This ring joins a prosthetic elbow to the wearer's upper-arm socket and lets the elbow turn beneath it. Heights are from the bronze thrust face that it rests on.

- Socket end: 80 mm outside, 23.5 mm up, with four radial M3 screws 90° apart at 16.5 mm.
- It turns on a 70 mm journal. A friction washer and a threaded ring, both 75.6 mm across, press on it from above and sit inside it. The thrust face below is a 1 mm washer on a wave spring, both 74.2 mm outside.
- The turn ends at ±45°, against three 15° dogs at 120° on the seat ring below, from −2 to −0.3 mm and from 37.3 to 38.8 mm radius. In mid-turn they stand midway between the collar's own.
- The housing's rim, at 3.5 mm, is 80.4 mm inside and has raised teeth up to 5.5 mm and 41.5 mm radius. In mid-turn these fill 158.7–163.7° and 270.3–343.7°, counted from the middle of the collar's dog at 0°, anticlockwise seen from the socket. The collar shows the wearer the ends of the turn there.
- Loads: 25 N m of twist at the dogs and 31 N m of tilt.
- Sweat and rain; 300 a year.

Sweat and screw threads in a thin wall point to 304 stainless. I turn the collar from tube with two raised bands, then mill the bands away to leave dogs and lugs.

The wall is 2 mm, which gives each M3 screw four turns of thread. An inward flange of 1.5 mm runs on the journal with 0.08 mm of play. Tilt loads it with 31 N m / (π × 36.5²) = 7.4 N/mm, about 30 MPa at its root.

Three dogs of 15° hang 1.7 mm below the flange. With the ring's own 15° dogs they leave 90° of travel. At 25 N m each takes 219 N on 1.5 × 1.4 mm, or 104 MPa.

Two small outside lugs run between the rim's teeth and mark the ends. They stop 1° short of the teeth, so the plastic never takes the load. The price of steel is mass, about 100 g.

The part in build123d (millimetres):

```python
"""Socket collar. z runs up from the elbow's axis, so the thrust face that it rests on is at z = 55."""

import math
from build123d import *

SOCKET_END, SOCKET_D = 78.5, 80  # 80 mm socket joint
RIM_R = 41.5
COLLAR_WALL, COLLAR_FOOT, COLLAR_HOLE_X, COLLAR_ANGLE = 2, 55, 71.5, 37
LUG_FROM = 58.7
LUG_TO = 60.5
LUG_SPAN = 13
LUG_ROOT = 1.25
DOGS = 3
DOG_SPAN = 15
DOG_H = 1.7
DOG_BORE = 74.6
SEAT_D = 77.6
RING_THREAD = 70
RING_PLAY = 0.08
FLANGE_T = 1.5


def sin(degrees):
    return math.sin(math.radians(degrees))


def cos(degrees):
    return math.cos(math.radians(degrees))


def polar(radius, angle):
    return radius * cos(angle), radius * sin(angle)


FLANGE_TO = COLLAR_FOOT + FLANGE_T


def ring_radial(z, angle, radius):
    """A place on a ring whose own axis is z."""
    return Rot(0, 0, angle) * Pos(radius, 0, z) * Rot(0, 90, 0)


def spun(outline):
    """A turned body about z from its half section of (radius, z) points."""
    with BuildPart() as body:
        with BuildSketch(Plane.XZ):
            Polygon(*outline, align=None)
        revolve(axis=Axis.Z)
    return body.part


def collar_section():
    out, bore, lip = SOCKET_D / 2, SOCKET_D / 2 - COLLAR_WALL, (RING_THREAD + RING_PLAY) / 2
    return [(lip + 0.3, COLLAR_FOOT), (out - 0.4, COLLAR_FOOT), (out, COLLAR_FOOT + 0.4), (out, SOCKET_END - 0.3), (out - 0.3, SOCKET_END), (bore + 0.3, SOCKET_END),
            (bore, SOCKET_END - 0.3), (bore, FLANGE_TO), (lip + 0.3, FLANGE_TO), (lip, FLANGE_TO - 0.3), (lip, COLLAR_FOOT + 0.3)]


def lug_cutter_angle():
    """Degrees from a lug's middle to the centre of the fillet at its root."""
    return LUG_SPAN / 2 + math.degrees(math.asin(LUG_ROOT / (SOCKET_D / 2 + LUG_ROOT)))


COLLAR_HOLES = [COLLAR_ANGLE + a for a in range(0, 360, 90)]


def dogs(z, middle, span):
    """Evenly spaced teeth, from z up, round the outside of the wave spring."""
    with BuildPart() as teeth:
        for k in range(DOGS):
            with BuildSketch(Plane.XZ.rotated((0, 0, middle - span / 2 + k * 360 / DOGS))):
                with Locations((DOG_BORE / 2, z)):
                    Rectangle((SEAT_D - DOG_BORE) / 2, DOG_H, align=Align.MIN)
            revolve(axis=Axis.Z, revolution_arc=span)
    return teeth.part


with BuildPart() as collar:
    add(spun(collar_section()))
    add(dogs(COLLAR_FOOT - DOG_H, 0, DOG_SPAN))
    with BuildSketch(Plane.XY.offset(LUG_FROM)):  # two lugs
        with PolarLocations(0.001, 2, COLLAR_ANGLE):
            Polygon((0, 0), polar(2 * RIM_R, -lug_cutter_angle()), polar(2 * RIM_R, lug_cutter_angle()), align=None)
        Circle(RIM_R, mode=Mode.INTERSECT)
        Circle(SOCKET_D / 2 - 1, mode=Mode.SUBTRACT)
        for side in (-1, 1):
            with PolarLocations(SOCKET_D / 2 + LUG_ROOT + 1, 2, COLLAR_ANGLE + side * lug_cutter_angle()):
                SlotCenterToCenter(2, 2 * LUG_ROOT, mode=Mode.SUBTRACT)  # root radius of the cutter
    extrude(amount=LUG_TO - LUG_FROM)
    with Locations(*[ring_radial(COLLAR_HOLE_X, a, SOCKET_D / 2) for a in COLLAR_HOLES]):  # M3 for the four screws of the socket
        Cylinder(1.5, 8, mode=Mode.SUBTRACT)

result = collar.part
```
